- This plate lies on the arm roots of a racing quadcopter, closes the clamp on them, and carries the electronics back to the tail.
- Datum: craft's centre, tail toward +y, mm.
- Below: arms 5 thick. Their outer M3 screws come up at (±19, ±33.5). They must tighten from below alone, and be undone often.
- M3 posts, 25 high, stand on top at (±10.5, ±39.5) and (±9.5, 80), and carry a plate above.
- Circuit boards: M3 screws on a 30.5 square about the centre.
- Video transmitter, 27 square, 4 W of heat: M2 screws from below on a 20 square about (0, 62). It needs air underneath.
- Each arm brings 1.2 N m of bending at its outer screw under full thrust.
- Dry outdoor use, 1,000 a year.

One plate does both jobs: it clamps the arms and runs on to y = 86 as the tail. The posts at y = 80 tie that tail to the plate above, so it does not hang free.

I rout it from 2.5 mm phenolic laminate. A thread cut in so thin a sheet would wear out with repeated arm changes. The outer arm screws therefore get 4.2 mm holes for knurled steel press nuts, which hold themselves while the screw turns. The other M3 holes are plain, 3.2 mm.

The edge swells to about 48 mm wide round the arm screws and draws in to 39 mm between them. Under the video transmitter a 10 x 20 mm opening lets air reach its case, between the M2 holes. Triangular windows lighten the middle and leave crossing webs.

The model, in CadQuery:

```python
"""Deck. Clamps the arms' roots from above, and runs on to the tail."""

import cadquery as cq

PLATE_T = 2.5
M3_CLEAR = 3.2
M2_CLEAR = 2.2
MID_POST = (10.5, 39.5)
TAIL_POST = (9.5, 80)
ARM_BOLT = (19, 33.5)
PRESS_NUT_HOLE = 4.2  # for a broaching nut M3
STACK = 30.5  # standard stack pattern, M3
VTX_HOLES, VTX_Y = 20, 62  # standard 20 x 20 pattern, M2
LOWER_WAIST = [(24, -37, 4), (24, -30, 4), (19.5, -22, 6), (19.5, 22, 6), (24, 30, 4), (24, 37, 4)]
DECK_EDGE = [(14.5, -45, 3), *LOWER_WAIST, (15.5, 46, 6), (14.5, 74, 20), (14.5, 86, 4)]
BOTTOM_WINDOWS = [[(2, -62, 1.5), (7.5, -62, 1.5), (7.5, -48, 1.5), (2, -48, 1.5)], [(4, 0, 1.5), (14.5, -9.5, 1.5), (14.5, 9.5, 1.5)]]
LOWER_MIDDLE_WINDOWS = [[(0, s * 4, 1.5), (s * 9.5, s * 14.5, 1.5), (-s * 9.5, s * 14.5, 1.5)] for s in (1, -1)]


def both_sides(x, y):
    return [(x, y), (-x, y)]


def four_corners(x, y):
    return [(x, y), (-x, y), (-x, -y), (x, -y)]


def mirrored(corners):
    return [(-x, y, r) for x, y, r in reversed(corners)]


def rounded(corners):
    """A face through corners (x, y, radius)."""
    shape = cq.Sketch().polygon([c[:2] for c in corners + corners[:1]])
    for x, y, r in corners:
        if r:
            shape = shape.reset().vertices(cq.selectors.NearestToPointSelector((x, y, 0))).fillet(r)
    return shape.reset()


deck = cq.Workplane("XY").placeSketch(rounded(DECK_EDGE + mirrored(DECK_EDGE))).extrude(PLATE_T)
for window in [BOTTOM_WINDOWS[1], mirrored(BOTTOM_WINDOWS[1])] + LOWER_MIDDLE_WINDOWS:
    deck = deck.cut(cq.Workplane("XY").placeSketch(rounded(window)).extrude(PLATE_T))

# air for the video transmitter
vtx_window = (
    cq.Workplane("XY", origin=(0, VTX_Y, 0))
    .rect(VTX_HOLES / 2, VTX_HOLES)
    .extrude(PLATE_T)
    .edges("|Z")
    .fillet(3)
)

result = (
    deck.cut(vtx_window)
    .faces(">Z")
    .workplane(origin=(0, 0, PLATE_T))
    .pushPoints(four_corners(*MID_POST) + four_corners(STACK / 2, STACK / 2) + both_sides(*TAIL_POST))
    .hole(M3_CLEAR)
    .faces(">Z")
    .workplane(origin=(0, 0, PLATE_T))
    .pushPoints(four_corners(*ARM_BOLT))
    .hole(PRESS_NUT_HOLE)
    .faces(">Z")
    .workplane(origin=(0, VTX_Y, PLATE_T))
    .rarray(VTX_HOLES, VTX_HOLES, 2, 2)
    .hole(M2_CLEAR)
)
```
